Two of the four propellers of an 83 g toy quadcopter turn anticlockwise, seen from above. Design that one; 200,000 are needed a year.

Datum: the motor's front face, z up along the shaft. The shaft is 1.0 mm across and ends at 5.6. Its bush ends at 0.6, and the plastic sleeve round the motor at 0.7. Neighbouring motor axes are 61 apart. A cage stands about 28 from the axis, and needs some clearance when it bends.

In hover the propeller must lift 22 g at about 28,800 rpm, for no more than 1 mN m. On a full battery it reaches 37,000 rpm. The motor can give 3 mN m when something jams. Blades will hit curtains and hair, so they should bend before they break. Once the cage is off, owners pull them off and press on new ones by hand.

Blades that must bend before they break call for polypropylene, moulded with the gate on the hub so that both fill alike. The diameter is 46 mm, which leaves about 5 mm to the cage.

The pitch falls from 33° at the root to 11° at the tip, because the tip moves faster through the same inflow. The section is an aerofoil with 3 % camber and a round nose. Its trailing edge stays 0.3 to 0.65 mm thick, since a sharp one would not fill. I estimate 19.5 g for 0.83 mN m at 27,000 rpm; by the square of speed that is 22 g for 0.94 mN m at 28,800. It needs a bench test.

At 37,000 rpm each blade pulls with about 17 N on a root of 4 mm², or 4 MPa, which is harmless. The hub, 4.8 mm across, presses on the shaft with a 0.95 mm bore, 4.2 mm deep with its lead-in. It clears the sleeve by 0.7 mm.

The part in FreeCAD (millimetres):

```python
"""Propeller CCW. Its origin is on the shaft's axis, 5.2 above the motor's front face."""

import math
import FreeCAD as App
import Part
from FreeCAD import Vector

HOLDER_TOP = 49.5
HOLDER_LIP = 0.7
SHAFT_D = 1
SHAFT_L = 5
BUSH_H = 0.6
PRESS = 0.05
CAN_TOP = HOLDER_TOP - HOLDER_LIP
PROP_D, PROP_Z, HUB_D, HUB_Z, HUB_WAIST = 46, 54, 4.8, (-3.8, 3.6), 2.3
BLADE = ((1, 1.9, 33, 1, 0.65), (5, 2.9, 28, 0.95, 0.65), (10, 3.9, 21, 0.85, 0.65), (15, 4.2, 16, 0.8, 0.6),
         (19.5, 3.6, 13.5, 0.75, 0.4), (22.2, 1.9, 12, 0.6, 0.3), (PROP_D / 2, 0.5, 11, 0.5, 0.3))  # the trailing edge stays blunt so that it fills
BLADE_TAIL = ((-1, 0), (-0.75, 0.6), (-0.3, 1))  # place on the chord; thickness there, from 0 at the trailing edge to 1 at the thickest
BLADE_NOSE = ((0.25, 1), (0.7, 0.92), (0.93, 0.6))  # place on the chord; share of the thickness there
CAMBER, DROOP = 0.03, 0.035


def around(part, angles):
    return [part.rotated(Vector(0, 0, 0), Vector(0, 0, 1), a) for a in angles]


def turned(profile):
    """A body of revolution about an upright axis, from its (radius, height) corners."""
    points = [Vector(0, r, z) for r, z in profile]
    face = Part.Face(Part.makePolygon(points + points[:1]))
    return face.revolve(Vector(0, 0, 0), Vector(0, 0, 1), 360)


def blade_point(station, u, lift=0.0):
    """A point over the camber line; u is -1 at the trailing edge and 1 at the nose."""
    x, half, pitch = station[:3]
    return Vector(x, u * half, u * half * math.tan(math.radians(pitch)) + CAMBER * half * (1 - 2 * u**2) - DROOP * x + lift)


def blade_section(station):
    """Round at the nose, thickest in the middle, and tapered to the trailing edge."""
    thick, edge = station[3:]
    walls = [(u, edge + share * (thick - edge)) for u, share in BLADE_TAIL] + [(u, share * thick) for u, share in BLADE_NOSE]
    back, face = ([blade_point(station, u, side * wall / 2) for u, wall in walls] for side in (1, -1))
    skin = Part.BSplineCurve()
    skin.interpolate(Points=[*back, blade_point(station, 1), *reversed(face)],
                     Parameters=[float(i) for i in range(2 * len(walls) + 1)])
    return Part.Wire([skin.toShape(), Part.LineSegment(face[0], back[0]).toShape()])


def make_propeller_ccw():
    (z0, z1), r = HUB_Z, HUB_D / 2
    bore, shaft_end = (SHAFT_D - PRESS) / 2, CAN_TOP + BUSH_H + SHAFT_L - PROP_Z
    hub = turned([(0, z0), (r - 0.4, z0), (r, -HUB_WAIST), (r, HUB_WAIST), (r - 0.1, z1), (0, z1)])
    hub = hub.makeFillet(1, [max(hub.Edges, key=lambda e: e.CenterOfMass.z)])
    blade = Part.makeLoft([blade_section(station) for station in BLADE], True, False, False, 8)
    propeller = hub.fuse(around(blade, (0, 180)))
    return propeller.cut(turned([(0, z0), (bore + 0.25, z0), (bore, z0 + 0.3), (bore, shaft_end), (0, shaft_end)]))


result = make_propeller_ccw()
Part.show(result)
```
